Close the motor end of a small two-stage gearhead, whose body is 63 mm in diameter. Depths count from the joint face toward the motor.

- Stage housing: a 46.99 mm spigot enters 1.4 mm. Eight M3 cap screws on a 54 mm circle pull the cover on from the motor side; a 3 mm dowel on the same circle sets the angle.
- First carrier's bearing: outside 47, from 1.5 to 8.5 mm. The carrier's tail and snap ring, 38.5 mm across, turn behind it to 13 mm.
- Input bearing: outside 30, from 17.5 to 24.5 mm.
- Shaft seal: 30 mm outside, from 25.5 to 30.5 mm.
- Motor adapter: 52 mm square with a 47 mm bore, seated on the cover's end at 32.5 mm with 2.5 mm of overlap, and held by four M3 screws on 41 mm.

The motor's reaction is 3.2 N m at an emergency stop. It runs in coolant mist. 3,000 a year.

Both bearings must run true to each other, so their seats are turned in one piece of aluminium 6061-T6. The carrier's bearing gets a sliding seat of 47.01 mm, because the carrier goes in by hand. The input bearing gets 29.99 mm, a 1 mm shoulder behind it and a snap-ring groove in front. A 43 mm recess between them clears the carrier's tail.

The screws are the awkward part. Their 5.5 mm heads sit on a 54 mm circle, and the neck behind them is a 52 mm band as wide as the adapter. Eight flutes of 6.35 mm are therefore milled along the band, down to a rim that is 16 mm long under the heads. They stop 0.3 mm outside the 46.98 mm neck that centres the adapter.

The band ends 0.1 mm short of the adapter, which seats on the neck's end face alone. The cover is painted.

The model, in OpenSCAD:

```openscad
// Input cover A. z = 0 lies 10 mm from the joint face toward the motor, and +Z points away from the motor.

$fn = 96;
eps = 0.01;

EDGE = 0.3;  // broken edge
LEAD = 0.5;  // lead-in chamfer
SPIGOT_PLAY = 0.02;
DOWEL_PLAY = 0.02;
SEAT_PLAY = 0.01;  // H6 round the carriers' ball bearings: a carrier slides home by hand, turned until its teeth find the mesh
JOURNAL = 0.01;
SPIGOT = 1.5;  // a bearing lies SPIGOT deep in its seat
FLOAT = 0.1;
GAP = 0.5;  // running room between faces
PITCH = 0.5;
CLEARANCE = 3.4;
DOWEL = 3;
DOWEL_DEPTH = 4;
BODY_SCREWS = 8;
BODY_SCREW_ANGLE = 22.5;

// bearings 6807 (rear) and 6903 (input), and the input bearing's snap ring SB 30
rear_outer = 47;
rear_width = 7;
bearing_outer = 30;
bearing_width = 7;
clip_groove = 31.2;
clip_slot = 1.6;

screw = 3;
circle_d = 54;
seal_outer = 30;
seal_width = 5;
seal_sunk = 2;
neck = 47;
neck_end = 22.5;
adapter_circle = 41;

COVER_RECESS = 3.5;  // behind a cover's face: room for the carrier's tail
INPUT_SEAT = 7.5;  // front of the input bearing
band = 52;  // the cover's neck, fluted for the heads of the body screws
flute = 6.35;
overlap = 2.5;
body = 63;
rim = 6;
SKIRT = rear_width + 2 * SPIGOT;  // A's cover reaches so much further forward, and holds the first carrier's bearing

tight = bearing_outer - JOURNAL;  // the bore in aluminium that grips a bearing's outer ring
main_seat = rear_outer + SEAT_PLAY;  // the bore for a carrier's bearing
recess = rear_outer - 4;
band_end = overlap + FLOAT - neck_end;
shoulder = -INPUT_SEAT - bearing_width;
seal_floor = seal_width + seal_sunk - neck_end;

function toward(p, q, size) = p + size * (q - p) / norm(q - p);

// Half section [r, z] from corners [diameter, z, chamfer]
function outline(corners) =
    let (n = len(corners), p = [for (c = corners) [c[0] / 2, c[1]]])
    [for (i = [0 : n - 1])
        each corners[i][2] > 0
            ? [toward(p[i], p[(i + n - 1) % n], corners[i][2]),
               toward(p[i], p[(i + 1) % n], corners[i][2])]
            : [p[i]]];

module cover_section() {
    polygon(outline([
        // outside, front to back
        [body, SKIRT, EDGE],
        [body, -rim, LEAD],
        [band, -rim, 0],
        [band, band_end, EDGE],
        [neck - SPIGOT_PLAY, band_end, 0],
        [neck - SPIGOT_PLAY, -neck_end, EDGE],
        // seal seat
        [seal_outer, -neck_end, LEAD],
        [seal_outer, seal_floor, 0],
        [seal_outer - 3, seal_floor, EDGE],
        [seal_outer - 3, shoulder, EDGE],
        // input bearing and its retaining ring's groove
        [tight, shoulder, 0],
        [tight, -INPUT_SEAT, 0],
        [clip_groove, -INPUT_SEAT, 0],
        [clip_groove, -INPUT_SEAT + clip_slot, 0],
        [tight, -INPUT_SEAT + clip_slot, 0],
        [tight, -COVER_RECESS, EDGE],
        // recess for the carrier's tail, and the carrier's bearing seat
        [recess, -COVER_RECESS, 0],
        [recess, SPIGOT, EDGE],
        [main_seat, SPIGOT, 0],
        [main_seat, SKIRT, EDGE]
    ]));
}

module circle_of(d, count, z, start = 0) {
    for (k = [0 : count - 1])
        rotate([0, 0, start + 360 * k / count])
            translate([d / 2, 0, z])
                children();
}

// Blind hole up from z = 0: chamfered mouth, finished bore d, and the drilled hole beyond it
module blind_hole(d, depth, drill, deep, mouth) {
    rotate_extrude()
        polygon([
            [0, -eps], [mouth / 2, -eps], [mouth / 2, 0],
            [d / 2, (mouth - d) / 2], [d / 2, depth],
            [drill / 2, depth], [drill / 2, deep],
            [0, deep + drill / 2 * tan(20)]
        ]);
}

module screw_holes() {
    circle_of(circle_d, BODY_SCREWS, -rim - eps, BODY_SCREW_ANGLE)
        cylinder(d = CLEARANCE, h = rim + SKIRT + 2 * eps);
}

// The dowel only clocks the pieces; it slips into two blind holes, which shut it in.
module dowel_hole() {
    depth = DOWEL_DEPTH + GAP;
    circle_of(circle_d, 1, SKIRT)
        mirror([0, 0, 1])
            blind_hole(DOWEL + DOWEL_PLAY, depth, DOWEL - 0.2, depth + 0.6, DOWEL + 0.6);
}

module adapter_screws() {
    depth = 2 * screw + 1.5;
    circle_of(adapter_circle, 4, -neck_end)
        blind_hole(screw, depth, screw - PITCH, depth + 2 * PITCH, screw + 0.3);
}

module cover_flutes() {
    circle_of(circle_d, BODY_SCREWS, -neck_end, BODY_SCREW_ANGLE)
        cylinder(d = flute, h = neck_end - rim);
}

difference() {
    rotate_extrude($fn = 192) cover_section();
    screw_holes();
    dowel_hole();
    adapter_screws();
    cover_flutes();
}
```
